Under our towing robot hangs a 1.9 mm stainless belly pan of about 10 kg, held by four M6 × 12 screws that go up into tapped feet. Each foot is a plate 38 mm square and 9.5 mm thick, with the thread in its middle. The feet belong to a welded frame and come out up to 1 mm high or low, while the pan must hang at a set height to line up with the covers. The nominal gap between pan and foot is 1.9 mm.

Find a way to take up the difference at assembly, with the same screw everywhere. The pan's holes are 7.5 mm. The place is wet and gets detergent. Four positions per robot, so 48 fitted a year.

A gap of 1.9 mm that may be 1 mm more or less is best filled with a flat packing piece of picked thickness. Grinding the feet or slotting the pan would mean fitting work on every robot. The set runs from 0.9 to 3 mm, all cut to one outline; the nominal piece is 1.9 mm.

It is laser cut from 304 sheet, which needs no tool and forms no galvanic cell between two stainless faces. Chlorides in a detergent can still pit 304 in so tight a wet joint, so look at the shims whenever the pan is off. The 38 mm square covers the whole foot, so the pan is clamped flat. Corners are rounded to 5 mm for handling.

The 7.5 mm hole matches the pan's and leaves the screw room to shift sideways. One screw length serves the set: 12 mm less the pan leaves 9.2 mm in the foot with the thinnest shim and 7.1 mm with the thickest, both more than one diameter.

The part in FreeCAD (millimetres):

```python
"""Foot shim. Its gauge, 0.9 to 3, is picked to hang the belly pan at its set height, in line with the covers."""

import FreeCAD as App
import Part
from FreeCAD import Vector

PAN = 1.9
LOOSE = {4: 5.2, 6: 7.5}  # where bends or welds lie between the holes
FOOT_SHIM = PAN
CAP_W = 38


def pierce(shape, d, points, reach=20):
    """Round holes through what lies within reach of the plane."""
    for x, y in points:
        shape = shape.cut(Part.makeCylinder(d / 2, 2 * reach, Vector(x, y, -reach)))
    return shape


def plate(length, width, t, *holes, radius=5):
    """A rectangular plate on z = 0; holes: (diameter, places)."""
    flat = Part.makeBox(length, width, t, Vector(-length / 2, -width / 2, 0))
    corners = [e for e in flat.Edges if abs(e.CenterOfMass.z - t / 2) < 1e-6]
    flat = flat.makeFillet(radius, corners)
    for d, places in holes:
        flat = pierce(flat, d, places)
    return flat


result = plate(CAP_W, CAP_W, FOOT_SHIM, (LOOSE[6], [(0, 0)]))
Part.show(result)
```
